- Two of these carry the table of a rodless cylinder along its barrel.
- Datum: the middle of the groove's ceiling in the table; x along the stroke, y outward, z up.
- Groove: 6 wide, 1.2 deep, 98 long, open at both ends. Holes of 2 mm, 3.3 deep, at x ±44.
- Track: hard anodised aluminium, 2.39 below the datum at y 0. It rises outward by 1.2 in 9.2, mirrored on the other side of the barrel.
- Load on each in motion: 142 N down from the payload, plus half of an 8 N m pitching moment.
- Motion: 200 mm strokes at up to 1,000 mm/s, with friction along x both ways.
- Little grease, fine dust, 5 to 60 °C.
- 6,000 a year; one part must suit both sides.

Pressure is low: 142 / (97 × 5.7) = 0.26 MPa. Pitch moves the load 4,000 / 142 = 28 mm off centre, 20.3 mm from the end, where it peaks at 2 × 142 / (3 × 20.3 × 5.7) = 0.82 MPa. Moulded acetal slides on hard anodising at that load with little grease, and needs no machining.

The sole copies the track's slope, so the strip is 2.8 mm thick on its inner edge and 2.0 on its outer. With the mirrored track opposite, the slopes centre the table. The strip is the same from end to end, so turned half round it fits the other side.

It is 5.7 mm wide in the 6 mm groove, and 97 long in a table of 98.

Friction tries to push it out of the open groove. Two pegs at x ±44 take that: at a friction of 0.2 it is 28 N, or 4.5 MPa over both. They are hexagons 2.2 mm across corners, which crush into the 2 mm holes. The sole's ends are chamfered by 0.5 mm to ride over grit and edges.

CAD program (FreeCAD, mm):

```python
"""Bearing strip. Origin: the middle of its back."""

import math

import FreeCAD as App
import Part
from FreeCAD import Vector

WING_Z = 38.3
TRACK_Y, TRACK_Z = (8.3, 17.5), 37.1  # the bearing faces rise outward from TRACK_Z to WING_Z
LEAD_IN, SMALL_LEAD_IN = 0.5, 0.3
PEG_D = 2
PEG_L = 3
BEARING_Y, BEARING_W, BEARING_L, BEARING_Z = 13, 6, 97, 40.1
BEARING_PEG_X = 44  # two pegs hold each strip in its groove and take its drag
CRUSH = 0.2
SIDES = (1, -1)


def prism(points, direction):
    """A solid from the closed outline through the points, extruded along direction."""
    return Part.Face(Part.makePolygon(points + points[:1])).extrude(direction)


def on_track(y):
    return TRACK_Z + (WING_Z - TRACK_Z) * (y - TRACK_Y[0]) / (TRACK_Y[1] - TRACK_Y[0])


half = BEARING_W / 2 - 0.15
section = [(half, 0), (-half, 0), *[(y, on_track(BEARING_Y + y) - BEARING_Z) for y in (-half, half)]]
strip = prism([Vector(-BEARING_L / 2, y, z) for y, z in section], Vector(BEARING_L, 0, 0))

# the two short edges of the sole
sole_ends = [e for e in strip.Edges if abs(e.CenterOfMass.y) < 1e-4 and e.CenterOfMass.z < -1]
strip = strip.makeChamfer(LEAD_IN, sole_ends)

pegs = []
for end in SIDES:
    radius = (PEG_D + CRUSH) / 2
    corners = [
        Vector(end * BEARING_PEG_X + radius * math.cos(math.radians(a)), radius * math.sin(math.radians(a)), 0)
        for a in range(0, 360, 60)
    ]
    peg = prism(corners, Vector(0, 0, PEG_L))
    tip = [e for e in peg.Edges if abs(e.CenterOfMass.z - PEG_L) < 1e-4]
    pegs.append(peg.makeChamfer(SMALL_LEAD_IN, tip))

result = strip.multiFuse(pegs).removeSplitter()
Part.show(result)
```
